We need the part that keeps acid, caustic and chlorine, at up to 10 bar and 150 °C, off a DN100 butterfly valve's iron body, seals against its disc and replaces the flange gaskets.

From the valve's centre, pipe along y, stem along z: the pipe's raised faces, 157 mm across, press at y ±26. The body's end lands stand at y ±22.9 and reach out to radius 77; its bore is 108.4 mm, with R1.5 lips. Between the lips, out to y ±19, the body holds a silicone band of inner radius 54, which backs the barrel and springs the seat against the disc. The disc's sphere, radius 51.3, should press 0.3 mm into its seat. Top and bottom, 21 mm stem sleeves need a 0.3 mm grip on the diameter. Round them, a pad with a 26 mm bore and a saddle of radius 54 presses inward. Its 45° cone, which would meet the sleeve at z 59.75, must squeeze a 2 mm O-ring by 19%.

At least 2.5 mm thick where wetted. 2,000 a year; we cannot press blanks.

PTFE resists every medium named and is soft enough to seal as its own gasket. Since we cannot press a blank, the liner is turned from sintered tube. A band left round the barrel provides the stock from which the two collars are milled.

The seat is a sphere of radius 51, so the disc overlaps it by 0.3 mm. With a barrel of radius 54, the wall is 3 mm at its thinnest. On either side of the seat the bore is 97 mm, and R5 mouths lead the flow in.

The flanges are 3 mm thick and 46 mm apart inside, which leaves 0.1 mm a side over the body. Their roots have R1.5 to match its lips. They are 156 mm across, just inside the raised face.

The collars are 26 mm outside, to be backed by the pad, and 20.7 inside, which gives the 0.3 mm grip. They end at z ±57. That leaves the O-ring a triangular gland with 2.75 mm legs, whose inscribed circle is 1.61 mm: 19% squeeze.

CAD program (build123d, mm):

```python
"""Liner."""

from build123d import *

FACE_R, FACE_Y = 78, 26
BORE_R, MOUTH_ROUND, FACE_ROUND = 48.5, 5, 1
LINING = 3
FLANGE_ROOT = 1.5  # radius at the flanges' roots and on the body's lips
SEAT_R = 51  # the spherical seat
BARREL_R = SEAT_R + LINING
COLLAR_D, COLLAR_Z = 26, 57
COLLAR_GRIP = 0.3
SLEEVE_D = 21
COLLAR_BORE = SLEEVE_D - COLLAR_GRIP

with BuildPart() as liner:
    Cylinder(COLLAR_D / 2, 2 * COLLAR_Z)
    with BuildSketch():
        Polygon((BORE_R, 0), (BARREL_R, 0), (BARREL_R, FACE_Y - LINING), (FACE_R, FACE_Y - LINING), (FACE_R, FACE_Y), (BORE_R, FACE_Y), align=None)
        fillet(vertices().sort_by_distance((BORE_R, FACE_Y))[0], MOUTH_ROUND)
        fillet(vertices().sort_by_distance((FACE_R, FACE_Y))[0], FACE_ROUND)
        fillet(vertices().sort_by_distance((BARREL_R, FACE_Y - LINING))[0], FLANGE_ROOT)
        mirror(about=Plane.XZ)
    revolve(axis=Axis.Y)
    Sphere(SEAT_R, rotation=(90, 0, 0), mode=Mode.SUBTRACT)
    Hole(COLLAR_BORE / 2)

result = liner.part
```
